Each end of a linear axis's table needs a cap that wipes the steel cover strip and holds the roller that lays it down. 600 a year. Datum: x inward from the table's end face, y from the centre plane, z from the body's top.
- Pocket in the table: 8 deep, 55.2 wide, roof at z = 18.6, corner radii 3.5. Two M3 threads in its back wall at (±21, 14.2).
- Further in, the table's underside is at z = 8, with a channel 33 wide and up to z = 16.5 along its middle. Its skirts are at y = ±26.3, and the carriage begins at x = 31.
- Roller 8 x 32 on a pin 4 x 50, axis at x = 14, z = 4.25. The strip pushes it up with about 5 N.
- Strip brush 55 long, back 3 x 3 with its underside at z = 4.5, centred at x = 3; the bristles reach z = 0.
- The body passes below at z = 0 and must not be touched.
- Dry chips, 5 to 45 °C.

With only 5 N from the strip, strength hardly matters; 600 a year is too few to pay for a mould. Black ABS plate mills quickly, takes glue and does not scratch the strip.

The outer plate is 8 thick and 55 wide, so it fills the pocket flush with 0.1 mm per side. It ends 0.5 above the body. Two countersunk M3 holes hold it.

Two cheeks, 6 wide and 33 apart, reach in to x = 19 and carry the roller with 0.5 mm at each end. They stop at z = 7.8, just under the table. The pin's hole runs through both in line. The pin is 5 mm longer than the fork is wide, and the table's skirts stop it from creeping out, so it needs no clip.

The brush sits in a groove 3.1 wide, with 0.1 for glue. In front of it a lip reaches down only to z = 4.5, so the bristles can flex. A shallow field is sunk into the outer face.

CAD program (OpenSCAD, mm):

```openscad
// End cap. Here z runs from the body's underside, so the body's top is at z = 60.

$fn = 96;

EDGE_BREAK = 0.3;
CLEARANCE = 3.4;  // M3, ISO 273 medium
COUNTERSINK = 6.72;  // M3, ISO 10642 heads
FIELD_DEPTH = 0.5;
BODY_H = 60;
TABLE_L = 230;
CHANNEL_W = 33;
ROW_Y = 21;
CAP_W = 55;
CAP_T = 8;
CAP_TOP = 78.5;
CAP_LIP_Z = 64.5;
CAP_FIELD_W = 25;
CAP_FIELD_H = 10;
CAP_FIELD_Z = 72;
CAP_FIELD_R = 2;
CAP_SCREW_Z = 74.2;
CAP_BOTTOM = 60.5;
CAP_CORNER_R = 3.5;
CHEEK_L = 19;
CHEEK_W = 6;
CHEEK_TOP = 67.8;
BRUSH_X = 3;
BRUSH_TOP = 67.5;
BRUSH_GROOVE_W = 3.1;  // with room for glue
ROLLER_D = 8;
PIN_D = 4;
PRESS_X = 101;
PRESS_GAP = 0.25;  // the roller presses on the strip where it rises, and cannot pinch it against the body
PRESS_Z = BODY_H + PRESS_GAP + ROLLER_D / 2;
SIDES = [-1, 1];
eps = 0.01;

module rounded_rectangle(w, h, r) {
    offset(r) offset(delta = -r) square([w, h], center = true);
}

// A hole down from the origin, open at both ends.
module through_bore(d, depth, lead_in) {
    translate([0, 0, -depth - eps]) cylinder(d = d, h = depth + 2 * eps);
    translate([0, 0, -lead_in])
        cylinder(r1 = d / 2, r2 = d / 2 + lead_in + eps, h = lead_in + eps);
}

module plate() {
    translate([0, 0, CAP_BOTTOM])
        linear_extrude(CAP_TOP - CAP_BOTTOM)
            hull() {
                translate([0, -CAP_W / 2]) square([CAP_T - CAP_CORNER_R, CAP_W]);
                for (s = SIDES)
                    translate([CAP_T - CAP_CORNER_R, s * (CAP_W / 2 - CAP_CORNER_R)])
                        circle(CAP_CORNER_R);
            }
}

// fork of the roller
module fork() {
    width = CHANNEL_W + 2 * CHEEK_W;
    translate([0, 0, CAP_BOTTOM])
        linear_extrude(CHEEK_TOP - CAP_BOTTOM)
            difference() {
                translate([0, -width / 2]) square([CHEEK_L, width]);
                translate([CHEEK_L, 0])
                    rounded_rectangle(2 * (CHEEK_L - CAP_T), CHANNEL_W, CAP_CORNER_R);
            }
}

// groove of the brush, behind a shorter lip
module brush_groove() {
    translate([BRUSH_X - BRUSH_GROOVE_W / 2, -CAP_W / 2 - eps, CAP_BOTTOM - eps])
        cube([BRUSH_GROOVE_W, CAP_W + 2 * eps, BRUSH_TOP - CAP_BOTTOM + eps]);
    translate([-eps, -CAP_W / 2 - eps, CAP_BOTTOM - eps])
        cube([BRUSH_X + eps, CAP_W + 2 * eps, CAP_LIP_Z - CAP_BOTTOM + eps]);
}

difference() {
    union() {
        plate();
        fork();
    }
    brush_groove();
    translate([-eps, 0, CAP_FIELD_Z])
        rotate([90, 0, 90])
            linear_extrude(FIELD_DEPTH + eps)
                rounded_rectangle(CAP_FIELD_W, CAP_FIELD_H, CAP_FIELD_R);
    for (s = SIDES)
        translate([0, s * ROW_Y, CAP_SCREW_Z])
            rotate([0, -90, 0])
                through_bore(CLEARANCE, CAP_T, (COUNTERSINK - CLEARANCE) / 2);
    translate([TABLE_L / 2 - PRESS_X, -CHANNEL_W / 2 - CHEEK_W, PRESS_Z])
        rotate([90, 0, 0])
            through_bore(PIN_D, CHANNEL_W + 2 * CHEEK_W, EDGE_BREAK);
}
```
